A small ornamental cylinder beside the wrist of a demonstration hand needs a bright end, to match the anodised gold barrels next to it. The cylinder's front face is the datum: it is flat out to 10.8 mm diameter, with a 5.3 mm hole on its axis, 16 mm deep. A collar on the forearm stands 10 mm ahead of that face, and the part must not touch it. It carries no load beyond being brushed by hands, in a dry room, and five are needed each year.

The part is round, small and on show, so it is turned from 6061 aluminium bar and anodised gold. Printed nylon would show layer steps on a cone this size, and paint would not match anodised barrels.

A 5 mm stud, 4 mm long, goes into the 5.3 mm hole. The 0.15 mm gap all round is for glue, which is enough for an ornament. A chamfer on the stud's end leads it in.

The shoulder is 9.3 mm across, so it seats wholly on the flat of the cylinder's face and leaves an even step round it. After a 2 mm rim the nose tapers from 8.4 to 5.8 mm, with a chamfered tip. It stands 9.5 mm long, which keeps 0.5 mm from the collar.

All diameters are cut in one set-up. The parting tool also turns the stud, so the piece is never gripped again by its finished cone.

The part in FreeCAD (millimetres):

```python
"""Cylinder nose."""

import FreeCAD as App
import Part
from FreeCAD import Vector

NOSE_L = 9.5
NOSE_D = (9.3, 8.4, 5.8)
NOSE_STUD = (5, 4)

NOSE_SIDE = [(0, -NOSE_STUD[1]), (NOSE_STUD[0] / 2 - 0.4, -NOSE_STUD[1]), (NOSE_STUD[0] / 2, 0.4 - NOSE_STUD[1]), (NOSE_STUD[0] / 2, 0),
             (NOSE_D[0] / 2, 0), (NOSE_D[0] / 2, 2),
             (NOSE_D[1] / 2, 2.5), (NOSE_D[2] / 2, NOSE_L - 0.5), (NOSE_D[2] / 2 - 0.5, NOSE_L), (0, NOSE_L)]

points = [Vector(x, 0, z) for x, z in NOSE_SIDE]
profile = Part.Face(Part.makePolygon(points + points[:1]))

result = profile.revolve(Vector(0, 0, 0), Vector(0, 0, 1), 360)
Part.show(result)
```
